- Joins a servo motor to the shoulder reducer of a palletizing robot, clamps that reducer to its housing, and closes the grease space.
- Datum: outer face of the reducer's rim, on the motor axis.
- Reducer: rim 325 mm across and 30 mm thick. A 270 mm spigot stands 5 mm proud, and a rotating 214 mm carrier stands 22 mm proud.
- Housing behind the rim: sixteen M12 threads on a 300 mm circle, the first at 11.25°.
- Motor: mounting face at 57 mm, 114.3 mm spigot, four M12 screws on a 200 mm circle at 45°.
- The clamped rim must not slip at 12,250 N m.
- Grease is filled and vented here, and the joint must come apart again after years in dust.
- Two per robot, 400 a year.

Holding the rim is the hard part. 12,250 N m on a 150 mm radius is 82 kN, or 5.1 kN a screw. With friction of 0.15, each class 12.9 M12 must clamp with 34 kN, which is within its capacity.

A sand casting in iron gives the stepped, hollow shape with little machining. The 330 mm disc is 15 mm thick under the screw heads. A 6 mm deep bore locates it on the reducer's spigot, with a chamfer for an O-ring.

The inside is 24 mm deep, measured from the rim, so the carrier turns with 2 mm to spare. Above it a 20 mm roof carries a 182 mm square pad for the motor, with threads 21 mm deep.

Two M8 ports in the roof take a grease nipple and a vent. Two jacking holes free the flange from its spigot.

The model, in OpenSCAD:

```openscad
// Motor flange. Z runs along the motor axis toward the motor; the outer face of
// the reducer's rim, the brief's datum, lies at z = 188.

$fn = 96;
eps = 0.01;
fine = 288;    // facets of the large turned faces

DRAFT = 1.5;
CORD_NEST = 2.7;
PITCH_8 = 1.25;
PITCH_12 = 1.75;
CLEAR_12 = 13.5;
CHEEK_OUT = 188;
MOTOR_FACE = 245;
MAIN_PILOT = 270;
MAIN_BOLTS = [300, 16, 11.25];    // circle diameter, count, first angle
FLANGE_D = 330;
FLANGE_T = 15;
BIG_MOTOR_SPIGOT = 114.3;
BIG_MOTOR_BOLTS = [200, 4, 45];

FLANGE_PILOT = CHEEK_OUT + 6;
FLANGE_ROOM = 212;
FLANGE_DOME = 232;
FLANGE_STEP = 274;
FLANGE_PORTS = [[0, 104], [0, -104]];
FLANGE_JACKS = [MAIN_BOLTS[0], 2, -45];


function unit(v) = v / norm(v);

// The points of corner b, between a and c, rounded to radius r.
function corner(a, b, c, r, steps = 16) =
    let (
        u = unit(a - b),
        v = unit(c - b),
        half = acos(u * v) / 2,
        centre = b + unit(u + v) * r / sin(half),
        start = b + u * r / tan(half) - centre,
        first = atan2(start.y, start.x),
        turn = sign(u.y * v.x - u.x * v.y) * (180 - 2 * half)
    )
    [for (i = [0 : steps])
        centre + r * [cos(first + turn * i / steps), sin(first + turn * i / steps)]];

module circle_of(bolts) {
    for (k = [0 : bolts[1] - 1])
        rotate([0, 0, bolts[2] + 360 * k / bolts[1]])
            translate([bolts[0] / 2, 0, 0])
                children();
}

// A solid about Z from [diameter, z] or [diameter, z, corner radius].
module turned(profile) {
    n = len(profile);
    p = [for (q = profile) [q[0] / 2, q[1]]];
    rotate_extrude()
        polygon([for (i = [0 : n - 1])
            each len(profile[i]) == 3
                ? corner(p[(i + n - 1) % n], p[i], p[(i + 1) % n], profile[i][2])
                : [p[i]]]);
}

// A rounded square drawn out from its low face with draft.
module slab(side, r, low, high) {
    at = side / 2 - r;
    hull()
        for (x = [-at, at], y = [-at, at])
            translate([x, y, low])
                cylinder(h = high - low, r1 = r, r2 = r - (high - low) * tan(DRAFT));
}

// The room of a machined seat, with a lead-in at its mouth.
module bore(d, mouth, floor, lead) {
    way = sign(floor - mouth);
    turned([
        [0, mouth - way * eps],
        [d + 2 * lead, mouth - way * eps],
        [d + 2 * lead, mouth],
        [d, mouth + way * lead],
        [d, floor],
        [0, floor]
    ]);
}

// The room of a blind tapped hole: the thread, three pitches of tap drill beyond it, and the drill's point.
module tapped(size, pitch, mouth, end) {
    way = sign(end - mouth);
    core = size - pitch;
    floor = end + way * 3 * pitch;
    turned([
        [0, mouth - way * eps],
        [size, mouth - way * eps],
        [size, end],
        [core, end],
        [core, floor],
        [0, floor + way * 0.18 * core]
    ]);
}

module drilled(d, low, high) {
    translate([0, 0, low - eps])
        cylinder(h = high - low + eps, d = d);
}

// The room of a spot-faced M8 grease port.
module port(face, end) {
    way = sign(end - face);
    turned([
        [0, face - way],
        [14, face - way],
        [14, face + way],
        [8, face + way],
        [8, face + 10 * way],
        [8 - PITCH_8, face + 10 * way],
        [8 - PITCH_8, end],
        [0, end]
    ]);
}

module motor_flange_casting() {
    rim = CHEEK_OUT + FLANGE_T;
    difference() {
        union() {
            turned([
                [0, CHEEK_OUT],
                [FLANGE_D, CHEEK_OUT],
                [FLANGE_D - 0.75, rim],
                [FLANGE_STEP, rim],
                [FLANGE_STEP, 209],
                [248, 211, 6],
                [244, FLANGE_DOME, 6],
                [0, FLANGE_DOME]
            ], $fn = fine);
            slab(182, 34, 220, MOTOR_FACE, $fn = 192);
        }
        turned([
            [0, 180],
            [226, 180],
            [222, FLANGE_ROOM, 2],
            [108, FLANGE_ROOM],
            [106, 250],
            [0, 250]
        ], $fn = fine);
    }
}

module motor_flange() {
    difference() {
        motor_flange_casting();

        bore(MAIN_PILOT, CHEEK_OUT, FLANGE_PILOT, CORD_NEST, $fn = fine);
        bore(BIG_MOTOR_SPIGOT, MOTOR_FACE, FLANGE_ROOM - eps, CORD_NEST, $fn = fine);

        circle_of(MAIN_BOLTS) drilled(CLEAR_12, CHEEK_OUT, 210);
        circle_of(FLANGE_JACKS) drilled(8, CHEEK_OUT, 210);

        circle_of(BIG_MOTOR_BOLTS) tapped(12, PITCH_12, MOTOR_FACE, MOTOR_FACE - 21);
        for (at = FLANGE_PORTS)
            translate(at) port(FLANGE_DOME, FLANGE_ROOM - 1);
    }
}

motor_flange();
```
